For a machine cutting torch, we need the nut that pulls the nozzle onto its seat. All heights are from the nozzle's tip.

The nozzle is 12 mm across from 36 to 44 mm, then has a collar 16.6 mm across from 44 to 47 mm. Its sealing cone, 14.4 mm at the wide end, must be drawn upward into the torch. The torch's mouth is at 48 mm; it has an M18 x 1 outside thread up to 57 mm and a 22 mm shoulder at 59 mm, which the nut must not touch.

Oxygen at 7 bar pushes the nozzle out. The tip may reach 250 °C, spatter flies up from the plate, and nozzles are changed often with a spanner. 6,000 a year.

All the tightening force must go into the cone, so the nut touches the nozzle only at its collar. An inner ledge at 44 mm does this, with a 12.2 mm hole round the nozzle's body. The nut ends at 57 mm, 2 mm short of the torch's shoulder, so it never bottoms there.

The M18 x 1 thread engages over 9 mm. Gas pressure adds only 0.7 × 163 mm² = 114 N, so wear from frequent changing matters more than strength.

I turn it from 22 mm hexagon brass bar, which leaves spanner flats without milling. Brass machines well and does not rust onto its thread. Nickel plating protects the outside.

Toward the flame the nut narrows to a 16 mm collar from 39 to 42 mm. This keeps the hexagon farther from the plate.

CAD program (FreeCAD, mm):

```python
"""Nozzle nut."""

from math import cos, radians, sin

import FreeCAD as App
import Part
from FreeCAD import Vector

NOZZLE_HEX = 22
NOZZLE_NUT = (
    [(15, 39), (16, 39.5), (16, 42), (22, 42), (25.8, 43.2), (25.8, 55.8), (22, 57)],
    [(12.2, 39), (12.2, 44), (17, 44), (17, 46), (18, 46), (18, 57)],
)

outside, inside = NOZZLE_NUT
bottom, top = outside[0][1], outside[-1][1]

points = [Vector(d / 2, 0, z) for d, z in [*outside, *reversed(inside)]]
half_section = Part.Face(Part.makePolygon(points + points[:1]))
turned = half_section.revolve(Vector(0, 0, 0), Vector(0, 0, 1), 360)

corner_radius = NOZZLE_HEX / 2 / cos(radians(30))
corners = [
    Vector(corner_radius * cos(radians(a)), corner_radius * sin(radians(a)), bottom)
    for a in range(30, 390, 60)
]
hexagon = Part.Face(Part.makePolygon(corners + corners[:1])).extrude(Vector(0, 0, top - bottom))

result = turned.common(hexagon).removeSplitter()
Part.show(result)
```
